- Job: clamp a 25 mm square tool shank sideways in a slot of a lathe turret's disc, and let go easily at a tool change. Shanks may be 0.5 mm under size.
- Datum: the shank's face, the disc's front face and the middle of the slot's length.
- Opposite the shank stands a hardened gib, 75 mm long. Its face is 22 mm away at the front and slopes in by 10° going down. Its flat foot lies 20 mm deep.
- Two M8 threads in the disc start 25 mm deep, 25 mm either way along the slot and 11 mm from the shank. Screws pull about 17 kN each.
- Cut: 5.7 kN sideways on the tool, 57.5 mm outward from the datum.
- The slot takes tools of either hand.
- Chips and coolant everywhere.
- Eight a turret, so 4,000 a year.

Two M8 screws draw the wedge down the gib's 10° slope. At a friction of 0.15 their 34 kN becomes 34 / (tan 18.5° + 0.15) = 70 kN on the shank. Over 75 mm of length that keeps the whole face pressed up to 70 x 75 / 6 = 880 N m; the cut brings 5.7 x 57.5 = 330 N m.

- It is milled from 42CrMo4, then hardened and ground, since it slides under load at every tool change.
- It is 17 mm high above a foot 20 mm deep. The spare 3 mm takes up 3 x tan 10° = 0.5 mm of undersize.
- A 10° slope sticks, as friction on both faces holds up to 17°. A middle M6 thread therefore takes a jack screw that pushes on the gib's foot. The 2 mm recess at its mouth lets the wedge rise round the screw's head.
- Counterbores 8.5 mm deep sink the M8 heads.
- The holes are symmetrical about mid-length, so half a turn suits the other hand.

The model, in build123d:

```python
"""Wedge."""

from math import radians, tan
from build123d import *

CLEAR = {4: 4.5, 5: 5.5, 6: 6.6, 8: 9}
COUNTERBORE = {5: (10, 5.5), 6: (11, 6.5), 8: (14, 8.5)}
DOWN = (Align.CENTER, Align.CENTER, Align.MAX)


def mirrored(half):
    return half + [(-x, *rest) for x, *rest in reversed(half) if x]


def top(points, z=0):
    """Mouths of holes in a face that looks toward +Z."""
    return [Pos(x, y, z) for x, y in points]


WEDGE_ANGLE = 10
TAPER = tan(radians(WEDGE_ANGLE))
WEDGE_Y = 11
WEDGE = {"length": 75, "width": 22, "height": 17, "screw_x": 25}
JACK_SINK = 2


def bored(mouths, d, depth):
    with Locations(*mouths):
        Cylinder(d / 2, depth, align=DOWN, mode=Mode.SUBTRACT)


def counterbored(mouths, d, depth):
    bored(mouths, CLEAR[d], depth)
    bored(mouths, *COUNTERBORE[d])


def make_wedge(length, width, height, screw_x):
    """Flush, it grips a full shank; 3 further down its slope, one that is 0.5 under size."""
    with BuildPart() as part:
        with BuildSketch(Plane.YZ):
            Polygon((0, 0), (0, -height), (width - height * TAPER, -height), (width, 0), align=None)
        extrude(amount=length / 2, both=True)
        counterbored(top(mirrored([(screw_x, WEDGE_Y)])), 8, height)
        bored(top([(0, WEDGE_Y)]), 6, height)
        bored(top([(0, WEDGE_Y)]), COUNTERBORE[6][0], JACK_SINK)
    return part.part


result = make_wedge(**WEDGE)
```
